This shaft turns both cranks of a walking toy at 29 rpm, in 2.1 mm plastic holes whose outer ends lie 10.5 mm either side of its middle. Measured from the middle toward the left, a loose gear with a 2.1 mm bore occupies 0.5 to 4.7 mm and must not drift further, and a driven gear with a 2.26 mm bore, pushed on from the left end, must stay fixed at 5.3 to 8.5 mm. At each end an ABS wheel (yield about 40 MPa) has a 1.98 mm bore from 10.8 to 14.9 mm, whose three crush ribs, 1.8 mm across their tips, grip the axle, with a flat 0.6 mm from the axis over its last 3.5 mm, a quarter turn from its crank pin; both wheels are the same part, their pins must stand half a turn apart, either may take the full 12.7 N mm of a stalled motor, and 200,000 axles are needed a year.

The right wheel is the left one turned round. Its pin then comes opposite while its flat stays on the same side, so both flats of the axle lie in one plane. They are ground in one clamping, which keeps the cranks half a turn apart.

The body is 2.0 mm wire, 29.8 long. At this volume, heading is the cheap way to raise a collar and a seat from it without turning the whole length down. The collar, 3.0 by 0.5 mm, stops the driven gear at 5.3 and keeps the loose gear 0.1 clear. The seat is 2.3 mm and knurled, so it bites into the 2.26 bore; the gear still passes freely over the 2.0 mm end.

Each flat is 0.4 deep and 3.7 long. At 12.7 N mm on about 2.9 mm of full contact, the wheel's plastic sees at most 3 x 12.7 / (0.8² x 2.9) = 21 MPa. Chamfers of 0.3 at the ends start the wheels.

CAD program (build123d, mm):

```python
"""Axle. Both flats face +z. The gear's seat is knurled, and drawn plain"""

import math
from build123d import *

LEAD = 0.3  # length of the chamfers at both ends and of the taper onto the seat
OUTPUT_HUB_LENGTH = 3.2
SHAFT_D = 2.0
AXLE_COLLAR, AXLE_SEAT_D = (3.0, 0.5), 2.3  # the output gear passes freely over the axle's end, onto this seat and up to this collar
AXLE_FLAT = (0.4, 3.7)  # depth and length of the flat at each end, which sets the cranks half a turn apart
OUTPUT_X = 5.3
AXLE_LENGTH = 29.8
SIDE = Plane.YZ


def slope(degrees):
    return math.tan(math.radians(degrees))


def rectangle(u0, u1, v0, v1, radius=0):
    return [(u0, v0, radius), (u1, v0, radius), (u1, v1, radius), (u0, v1, radius)]


def inset(points, by):
    """The outline with its edges moved inward, all by one amount or each by its own; corner radii follow."""
    corners = [Vector(p[0], p[1]) for p in points]
    by = by if isinstance(by, list) else [by] * len(points)
    hand = math.copysign(1, sum(a.cross(b).Z for a, b in zip(corners, corners[1:] + corners[:1])))
    moved = []
    for k, corner in enumerate(corners):
        a, b = (corner - corners[k - 1]).normalized(), (corners[(k + 1) % len(corners)] - corner).normalized()
        sine = a.cross(b).Z * hand
        spot = corner + (b * by[k - 1] - a * by[k]) / sine
        radius = points[k][2] if len(points[k]) > 2 else 0
        moved.append((spot.X, spot.Y, radius and max(radius - math.copysign(1, sine) * min(by[k - 1], by[k]), 0.25)))
    return moved


def outline(points, plane, height=0.0):
    """A sketch through points (u, v) or (u, v, corner radius), at that height above the plane."""
    corners, turns = [plane.from_local_coords((p[0], p[1], height)) for p in points], []
    for k, corner in enumerate(corners):
        a, b = (corners[k - 1] - corner).normalized(), (corners[(k + 1) % len(corners)] - corner).normalized()
        radius, half = points[k][2] if len(points[k]) > 2 else 0, math.acos(a.dot(b)) / 2
        reach = radius / math.tan(half)
        turns.append((corner + a * reach, corner + (a + b).normalized() * (radius / math.sin(half) - radius), corner + b * reach))
    edges = []
    for turn, following in zip(turns, turns[1:] + turns[:1]):
        if (turn[0] - turn[2]).length > 1e-6:
            edges.append(Edge.make_three_point_arc(*turn))
        edges.append(Edge.make_line(turn[2], following[0]))
    return Face(Wire(edges))


def pad(points, start, end, plane=SIDE, draft=0.0, bevel=0.0, mode=Mode.ADD):
    """Extrudes an outline from start to end, narrowing by the draft; bevel breaks the far edge, all round or edge by edge."""
    if not draft and not bevel:
        return extrude(outline(points, plane, start), amount=end - start, dir=plane.z_dir, mode=mode)
    deep = max(bevel) if isinstance(bevel, list) else bevel
    shoulder = end - math.copysign(deep, end - start)
    narrow = inset(points, abs(shoulder - start) * slope(draft))
    sections = [outline(points, plane, start), outline(narrow, plane, shoulder)]
    if deep:
        sections.append(outline(inset(narrow, bevel), plane, end))
    return loft(sections, ruled=True, mode=mode)


def lathe(profile, at=(0, 0), plane=SIDE, mode=Mode.ADD):
    """Revolves a profile of (radius, height) about the plane's normal through at."""
    centre = plane.from_local_coords(at)
    return revolve(outline(profile, Plane(centre, plane.x_dir, -plane.y_dir)), Axis(centre, plane.z_dir), mode=mode)


def shaft_profile(length, steps=()):
    """(radius, x) of a wire with chamfered ends; steps stand on it in between."""
    r, half = SHAFT_D / 2, length / 2
    return [(0, -half), (r - LEAD, -half), (r, LEAD - half), *steps, (r, half - LEAD), (r - LEAD, half), (0, half)]


def axle_profile():
    (collar_d, thick), seat, end = AXLE_COLLAR, AXLE_SEAT_D / 2, OUTPUT_X + OUTPUT_HUB_LENGTH
    collar = [(SHAFT_D / 2, OUTPUT_X - thick), (collar_d / 2, OUTPUT_X - thick), (collar_d / 2, OUTPUT_X), (seat, OUTPUT_X)]
    return shaft_profile(AXLE_LENGTH, [*collar, (seat, end - LEAD), (SHAFT_D / 2, end)])


depth, length = AXLE_FLAT
with BuildPart() as axle:
    lathe(axle_profile())
    for way in (1, -1):
        pad(rectangle(-SHAFT_D, SHAFT_D, SHAFT_D / 2 - depth, SHAFT_D), way * (AXLE_LENGTH / 2 - length), way * AXLE_LENGTH / 2, mode=Mode.SUBTRACT)

result = axle.part
```
